- Panel under the nose of a drone that carries two push-button switches and a charging socket. It comes out from below with all three for service.
- Datum: centre of a recess in the belly; y lengthwise.
- Recess: round-ended, 61.6 x 21.6 mm. Its floor has a 15 x 40.5 window and M3 threads at y ±25.
- Switches: 10 mm bodies behind the panel, M7 necks 6 mm long, nuts 10 across flats
- Socket: 11 mm body, M8 neck, the same size of nut
- A thumb pushes with about 20 N.
- Mud, drizzle and sun
- 60 a year

A thumb pushes the plate against the recess's floor, which backs it all round the window. It therefore only has to bridge 15 mm, and 2 mm of nylon is enough. That thickness also suits the 6 mm necks: plate and nut take 4 mm.

The three holes stand in a row, 13.5 mm apart. The nuts measure 11.5 mm over their corners, so 2 mm stay free between them, and the row fits the window. The holes are 0.3 mm larger than the necks: 7.3 for the switches and 8.3 for the socket.

The outline, 61 x 21 mm with round ends, leaves 0.3 mm all round, so the plate drops out once its two screws are gone.

Sintered PA12 does not rust or short the contacts, and a plate this small costs little in a shared powder bed.

CAD program (OpenSCAD, mm):

```openscad
// Switch plate. Comes out from below with both switches and the charging socket.
//
// The origin is the aircraft's: the centre of the recess's floor lies at (80, -160, -30). The nose points to -y, and z runs up.

$fn = 96;
eps = 0.01;

WALL = 1.2;  // of printed shells
// under the left flank of the nose, where it is seen and reached from the side
SWITCH_X = 80;
SWITCH_Y = -160;
SWITCH_Z = -30;
SWITCH_WELL = [24, 64];
// from the front: arming switch, master switch, charging socket
SWITCH_PLATE = 2;
SWITCH_PITCH = 13.5;
SWITCH_BOLTS = 50;

CLEAR_M3 = 3.4;
SWITCH_BUSH = 7;
SOCKET_BUSH = 8;

module switch_opening(less = 0) {
    width = SWITCH_WELL[0] - 2 * less;
    length = SWITCH_WELL[1] - 2 * less;
    hull()
        for (way = [-1, 1])
            translate([0, way * (length - width) / 2])
                circle(d = width);
}

module hole(y, d) {
    translate([0, y])
        circle(d = d);
}

translate([SWITCH_X, SWITCH_Y, SWITCH_Z - SWITCH_PLATE])
    linear_extrude(SWITCH_PLATE)
        difference() {
            switch_opening(WALL + 0.3);
            for (way = [-1, 1])
                hole(way * SWITCH_BOLTS / 2, CLEAR_M3);
            hole(-SWITCH_PITCH, SWITCH_BUSH + 0.3);
            hole(0, SWITCH_BUSH + 0.3);
            hole(SWITCH_PITCH, SOCKET_BUSH + 0.3);
        }
```
